Two solenoid valves on a robot's elbow work its two grippers from one air line at 5 bar. They need a common block that feeds both and gathers their exhaust. Each valve is 18 mm wide and 62 long, with its middle 14 mm to either side of the block's centre. Along that middle it has an exhaust port at −16 mm, supply at 0 and exhaust at +16, each 4 mm. It is held by M3 screws at (−5.5, −26) and (5.5, 26) from its own middle. A check valve and two silencers, all G1/8 and up to 15 mm across the corners, connect at one side. The block stands on a 4 mm steel bracket with M4 threads at (−27.5, −25) and (27.5, 25). Yearly need: 300.

Three straight galleries under two valves make a block with drilled holes, so it is milled from 6061 bar. Every way is a straight drilling.

The block is 64 × 62 × 26 mm. Its length equals the valves'. Its width leaves room for the M4 heads beside them: at 27.5 mm a 7 mm head starts 1 mm clear of a valve.

Three 6 mm galleries run in from one side, at −16, 0 and 16 mm, half-way up. They are 51 mm deep and so end 5 mm past the middle of the far valve's ports. Six 4 mm holes drop from the top into them. Each gallery's mouth is tapped G1/8. The threads stand 16 mm apart, which leaves about 6 mm of metal between them and lets the fittings turn.

M3 threads for the valves are 10 mm deep. A plugged port at the end face gives a second way into one exhaust gallery. Anodising protects the block.

The part in FreeCAD (millimetres):

```python
"""Manifold."""

import FreeCAD as App
import Part
from FreeCAD import Vector

CLEAR = {3: 3.4, 4: 4.5, 5: 5.5, 6: 6.6, 8: 9, 10: 11, 12: 13.5, 16: 18}
G18 = 9.728

UP = Vector(0, 0, 1)
NEAR = Vector(0, -1, 0)
BACK = Vector(1, 0, 0)


def drill(places, out, d, depth):
    """Like holes. Each place lies on the face where the screw bears or enters, with out pointing out of the metal."""
    return [Part.makeCylinder(d / 2, depth + 1.5, p + out * 1.5, out * -1) for p in places]


MANIFOLD = (64, 62, 26)
MANIFOLD_SCREWS = [(-27.5, -25), (27.5, 25)]
VALVE_X = (-14, 14)
GALLERIES = (-16, 0, 16)
VALVE_BOLTS = [(-5.5, -26), (5.5, 26)]

screw_places = [Vector(x, y, MANIFOLD[2]) for x, y in MANIFOLD_SCREWS]
tap_places = [Vector(x + a, b, MANIFOLD[2]) for x in VALVE_X for a, b in VALVE_BOLTS]
feed_places = [Vector(x, y, MANIFOLD[2]) for x in VALVE_X for y in GALLERIES]
port_places = [Vector(MANIFOLD[0] / 2, y, MANIFOLD[2] / 2) for y in GALLERIES]
spare_places = [Vector(0, -MANIFOLD[1] / 2, MANIFOLD[2] / 2)]  # a second way into the near exhaust gallery, plugged

MANIFOLD_HOLES = drill(screw_places, UP, CLEAR[4], MANIFOLD[2] + 2)
MANIFOLD_TAPS = drill(tap_places, UP, 3, 10)
MANIFOLD_FEEDS = drill(feed_places, UP, 4, MANIFOLD[2] / 2)
MANIFOLD_PORTS = drill(port_places, BACK, G18, 8)
MANIFOLD_GALLERIES = drill(port_places, BACK, 6, 51)
MANIFOLD_SPARE = drill(spare_places, NEAR, G18, 9)
MANIFOLD_CROSS = drill(spare_places, NEAR, 5, MANIFOLD[1] / 2 + GALLERIES[0])

manifold = Part.makeBox(*MANIFOLD, Vector(-MANIFOLD[0] / 2, -MANIFOLD[1] / 2, 0))
for holes in (MANIFOLD_HOLES, MANIFOLD_TAPS, MANIFOLD_GALLERIES, MANIFOLD_FEEDS, MANIFOLD_PORTS, MANIFOLD_SPARE, MANIFOLD_CROSS):
    manifold = manifold.cut(holes)

result = manifold.removeSplitter()
Part.show(result)
```
